This is the outer skin of the door of an outdoor switch cabinet, 500 mm wide and 600 mm high, which must keep out dust and splashing water to IP54. From the door's middle and front face, a 2 mm steel ring of the same outline, 40 mm wide, closes its back at a depth of 18 to 20 mm and carries the seal; two hinge leaves are joined to the right side at heights of −190 and 210 mm, on depths from 4.7 to 18.7 mm, and a lock with a 22 mm thread and two flats 20 mm apart sits 180 mm to the left at mid-height. Wind of 150 N may act at the lock while a stay holds the open door 148 mm to the right of the middle. 150 are made a year.

A flat sheet would be too weak. The wind bends the door at the stay with 150 N × 328 mm = 49 N·m, and 1.5 mm sheet, 600 mm high, would see about 220 MPa, near this steel's yield. So I fold a shallow tray, with a rim on all four sides that the ring closes. Together they see about 17 MPa.

The tray is 500 × 600 mm and 18 mm deep, so the ring brings the door to 20 mm. Its folds have an outside radius of 3 mm, which leaves the sides flat where the hinge leaves are welded. The corners are welded shut, because an open one would let water in behind the seal.

The lock's hole is 22.4 mm with flats 20.4 mm apart, so the housing goes in easily but can't turn with the key.

Laser cutting and folding need no tool of their own at 150 a year. Plain cold-rolled steel folds and welds well; primer and powder after welding protect it outdoors.

The model, in build123d:

```python
"""Cabinet door. A shallow tray; a ring is welded on its flanges. Its four corners are welded shut, and drawn open"""

from build123d import *

FRAME_T = 2
LOCK_INSET = 70
LOCK_D = 22
LOCK_FLATS = 20
GLAND_PLAY = 0.4
CABINET_W = 500
CABINET_H = 600
CABINET_T = 1.5
CABINET_DOOR_D = 20


def folded(plane, line, t, radius=None):
    """Section of folded sheet. line is one face, with sharp corners; the metal lies to its left. radius is one for all folds, or one for each."""
    radii, line = radius if isinstance(radius, tuple) else (radius or t,) * len(line), [Vector(p) for p in line]
    ways = [(b - a).normalized() for a, b in zip(line, line[1:])]
    lefts = [Vector(-way.Y, way.X) for way in ways]
    other = [p + (a + b) * (t / (1 + a.dot(b))) for p, a, b in zip(line, lefts[:1] + lefts, lefts + lefts[-1:])]
    with BuildSketch(plane) as section:
        Polygon(*line, *other[::-1], align=None)
        for k, (a, b, r) in enumerate(zip(ways, ways[1:], radii), 1):
            outside, inside = (line[k], other[k]) if a.cross(b).Z > 0 else (other[k], line[k])
            fillet(section.vertices().sort_by_distance(inside)[0], r)
            fillet(section.vertices().sort_by_distance(outside)[0], r + t)
    return section.sketch


def trough(plane, width, floor, rim, t, radius=None):
    """Section of a folded U of that outside width, from its floor's outer face to its rim."""
    line = [(-width / 2, rim), (-width / 2, floor), (width / 2, floor), (width / 2, rim)]
    return folded(plane, line if rim > floor else line[::-1], t, radius)


def pocket(outline, depth):
    """Cuts the outline into the piece that is being built, against its plane's normal."""
    extrude(outline, -depth, mode=Mode.SUBTRACT)


def top(z=0):
    """The plane at z that looks up; its axes are x and y."""
    return Plane.XY.offset(z)


def front(y=0):
    """The plane at y that looks to -y; its axes are x and z."""
    return Plane.XZ.offset(-y)


def lock_outline(plane, play=0, at=(0, 0)):
    """Two flats keep the housing from turning in its cut-out."""
    with BuildSketch(plane) as outline:
        with Locations(at):
            Circle((LOCK_D + play) / 2)
            Rectangle(LOCK_FLATS + play, 2 * LOCK_D, mode=Mode.INTERSECT)
    return outline.sketch


rim, bend = CABINET_DOOR_D - FRAME_T, 2 * CABINET_T
with BuildPart() as door:
    extrude(trough(top(), CABINET_W, 0, rim, CABINET_T), CABINET_H / 2 - bend, both=True)
    extrude(trough(Plane.ZY, CABINET_H, 0, rim, CABINET_T), CABINET_W / 2 - bend, both=True)
    pocket(lock_outline(front(), GLAND_PLAY, (LOCK_INSET - CABINET_W / 2, 0)), CABINET_T)

result = door.part
```
